- Carries the rear of a pedestrian truck on its steering bearing, a 32009 tapered roller bearing (45 x 75 x 20).
- Datum: steering axis and underside of the truck's bridge plate. The bearing lies 10 to 30 mm below it, with the back of its outer ring on top.
- The bridge is 12 thick, with a 92.5 hole and four 11 mm holes on a 116 circle. Tools reach it only from above.
- Shaft seals: 55 x 75 x 8 under the bearing; 42 x 72 x 8 above, from the datum up.
- Loads: 4.5 kN of weight, and 4 kN sideways in braking.
- Fixed posts stand 75.5 from the axis; screw heads on the turning drive reach up to 58 below the datum.
- Dusty floors. 200 a year.

Everything here is concentric, so it is turned from S355 bar, and only the screw holes need a jig.

The bearing and the lower seal share one 75 mm bore, open from below, with 0.03 of interference. A 10 mm shoulder over the outer ring takes the weight: 4.5 kN on the ring between 67 and 75 is 5 MPa. Above the datum a 92 mm spigot locates the housing in the bridge's hole and holds the upper seal in a 72 bore; the clamped flange takes the side load. At 9 high it stays below the bridge's top.

The flange is 138 across and 12 thick, with four M10 threads right through it, because the screws come from above. Its edge clears the posts by 6.5 mm. The body ends 40 below the datum, 18 above the drive's screw heads. The part is zinc-plated.

The model, in build123d:

```python
"""Thrust housing. The bearing is packed with grease between two shaft seals. It comes on the drive's shaft, and is screwed to the bridge from above.

z = 0 is the bearing's underside, 30 below the datum at the bridge's underside; z points up."""

import math
from build123d import *

BRIDGE_Z = 460
THRUST_Z, THRUST_D, THRUST_PCD, THRUST_BEARING = 430, 92, 116, 32009
THRUST_SEALS = (55, 75, 8), (42, 72, 8)  # under and over the bearing: shaft, bore, width
TAPER_BEARINGS = {32009: (45, 75, 20), 32010: (50, 80, 20)}
SEAT_GRIP = 0.015
CUT = Mode.SUBTRACT


def sin(degrees):
    return math.sin(math.radians(degrees))


def cos(degrees):
    return math.cos(math.radians(degrees))


def ring(diameter, count, start=0):
    return [(diameter / 2 * cos(start + k * 360 / count), diameter / 2 * sin(start + k * 360 / count)) for k in range(count)]


def polygon(*corners):
    """A sketch through corners (x, y) or (x, y, radius)."""
    with BuildSketch(mode=Mode.PRIVATE) as sketch:
        Polygon(*[c[:2] for c in corners], align=None)
        for x, y, radius in (c for c in corners if len(c) == 3):
            fillet(sketch.vertices().sort_by_distance((x, y, 0))[0], radius)
    return sketch.sketch


def turned(*profile, place=Location(), mode=Mode.ADD):
    """Revolves the half section (radius, z) about the z axis of place."""
    add(Solid.revolve(Plane.XZ * polygon(*profile).face(), 360, Axis.Z).moved(place), mode=mode)


(_, outside, width), (_, upper, seal) = TAPER_BEARINGS[THRUST_BEARING], THRUST_SEALS[1]
r, seat, flange, top, low = THRUST_D / 2, outside / 2 - SEAT_GRIP, THRUST_PCD / 2 + 11, BRIDGE_Z - THRUST_Z, -seal - 2
with BuildPart() as part:
    turned((seat + 1, low), (r - 1, low), (r, low + 1), (r, top - 12), (flange, top - 12), (flange, top), (r, top), (r, top + seal), (r - 1, top + seal + 1), (upper / 2 + 1, top + seal + 1),
           (upper / 2, top + seal), (upper / 2, top), (seat - 4, top), (seat - 4, width), (seat, width), (seat, low + 1))
    with Locations(*((u, v, top - 6) for u, v in ring(THRUST_PCD, 4))):
        Cylinder(10 / 2, 12, mode=CUT)

result = part.part
```
